A tilting instrument frame hangs on two level pivots, one each side. Please design the piece that joins the frame's back plate to a pivot; 50 a year, both sides alike.

Take the plate's rear face as x = 0, with y up the frame. The pivot's centre is at x 140, y 22. It needs a bronze bush, 20.04 mm outside, 10 mm long, with a 26 mm flange. M6 screws come through the plate at y -20, 55 and 130 and stand 15 mm out of it. The plate also has reamed holes for 5 x 12 mm dowels at y -2 and 112, which take 5 mm of each.

Each pivot carries up to 0.6 kN in the plane of the piece, from any side as the frame tilts. The two bushes must line up. It stands outdoors all year.

The load turns as the frame tilts, so a triangle with a wide foot suits it. From the screws' 150 mm span, 0.6 kN at 140 mm puts about 0.6 kN on an outer screw, which M6 takes easily.

I cut it by laser from 10 mm 6061 plate. The foot runs from y -35 to 160; from heels 24 mm high, straight edges run tangent to a 28 mm radius round the eye. That leaves 18 mm of metal about the bush, whose length matches the plate.

Laser edges aren't square or close enough for a seat. Foot and eye are left with stock and milled in one set-up, so the bore is true to the foot. The M6 threads go 17 mm into the edge, in mid-thickness, with 2 mm of metal each side. Dowel seats 7 mm deep fix the place, so the pair can be reamed in line and still come back there after service. Small chamfers lead the bush and dowels in.

The model, in build123d:

```python
"""Cheek."""

from functools import cache
from math import acos, degrees
from build123d import *

BUSH_D = 20
HINGE_AT = (210, 22)
PANEL = (300, 25, 330)
BEARER, PLATE_T, SPACER = (35, 25, 3), 6, (20, 30)
CHEEK_T, CHEEK_Z, CHEEK_R, CHEEK_SCREW_Z = 10, (-35, 160), 28, (-20, 55, 130)
DOWEL_D = 5
DOWEL_SEAT = 7
CHEEK_DOWEL_Z = (-2, 112)
WING_Y = PANEL[1] + BEARER[2]
RAIL_Y = WING_Y + PLATE_T
CARRIER_Y = RAIL_Y + SPACER[1]
CHEEK_Y = CARRIER_Y + PLATE_T
PITCH = {2: 0.4, 3: 0.5, 4: 0.7, 5: 0.8, 6: 1, 8: 1.25, 10: 1.5, 12: 1.75}
TAP_DRILL = {2: 1.6, 3: 2.5, 4: 3.3, 5: 4.2, 6: 5, 8: 6.8, 10: 8.5}
TIGHT = 0.02
REAMER_STOCK = 0.2
REAMER_ROOM = 2
LEAD_IN = 0.5
UP, DOWN = (0, 0, 1), (0, 0, -1)
BASE = (Align.CENTER, Align.CENTER, Align.MIN)


def at(x, y, z, up=UP, along=None):
    """A place whose own z points along up."""
    along = along or ((1, 0, 0) if abs(up[0]) < 0.9 else (0, 1, 0))
    return Plane((x, y, z), along, up).location


def holes(d, depth, points, way=DOWN):
    """Holes in the part being built, from each point along way."""
    with Locations(*[at(*p, way) for p in points]):
        Cylinder(d / 2, depth, align=BASE, mode=Mode.SUBTRACT)


def tapped(d, depth, points, way=DOWN):
    """Blind threads, drilled three pitches deeper."""
    holes(d, depth, points, way)
    holes(TAP_DRILL[d], depth + 3 * PITCH[d], points, way)


def pin_seats(d, depth, points, way=DOWN):
    """Blind seats for pins, with the drill's hole a little deeper."""
    holes(d, depth, points, way)
    holes(round(d) - REAMER_STOCK, depth + REAMER_ROOM, points, way)


def lead_in(d, points, way=DOWN, size=LEAD_IN):
    """Chamfers the mouths of holes."""
    with Locations(*[at(*p, way) for p in points]):
        Cone(d / 2 + size, d / 2, size, align=BASE, mode=Mode.SUBTRACT)


CHEEK_EYE = Vector(HINGE_AT[0] - CHEEK_Y, HINGE_AT[1])


def cheek_outline(foot=0):
    eye, heels = CHEEK_EYE, [Vector(24, z) for z in CHEEK_Z]
    touch = [eye + (p - eye).normalized().rotate(Axis.Z, s * degrees(acos(CHEEK_R / (p - eye).length))) * CHEEK_R for p, s in zip(heels, (1, -1))]
    with BuildSketch() as outline:
        with BuildLine():
            Polyline(touch[1], heels[1], (foot, CHEEK_Z[1]), (foot, CHEEK_Z[0]), heels[0], touch[0])
            ThreePointArc(touch[0], eye + Vector(CHEEK_R, 0), touch[1])
        make_face()
    return outline.sketch


CHEEK_THREAD = 17
FOOT_THREADS, FOOT_DOWELS = ([(0, z, CHEEK_T / 2) for z in row] for row in (CHEEK_SCREW_Z, CHEEK_DOWEL_Z))


@cache
def make_cheek():
    """Its milled foot lies on x = 0, and y runs up the frame. Once both cheeks are dowelled and screwed down, their bushes are reamed in line."""
    eye = CHEEK_EYE
    with BuildPart() as cheek:
        extrude(cheek_outline(), CHEEK_T, dir=UP)
        holes(BUSH_D, CHEEK_T, [(eye.X, eye.Y, 0)], UP)
        tapped(6, CHEEK_THREAD, FOOT_THREADS, (1, 0, 0))
        pin_seats(DOWEL_D - TIGHT, DOWEL_SEAT, FOOT_DOWELS, (1, 0, 0))
        lead_in(DOWEL_D - TIGHT, FOOT_DOWELS, (1, 0, 0))
        for z, way in ((0, UP), (CHEEK_T, DOWN)):
            lead_in(BUSH_D, [(eye.X, eye.Y, z)], way)
    return cheek.part


result = make_cheek()
```
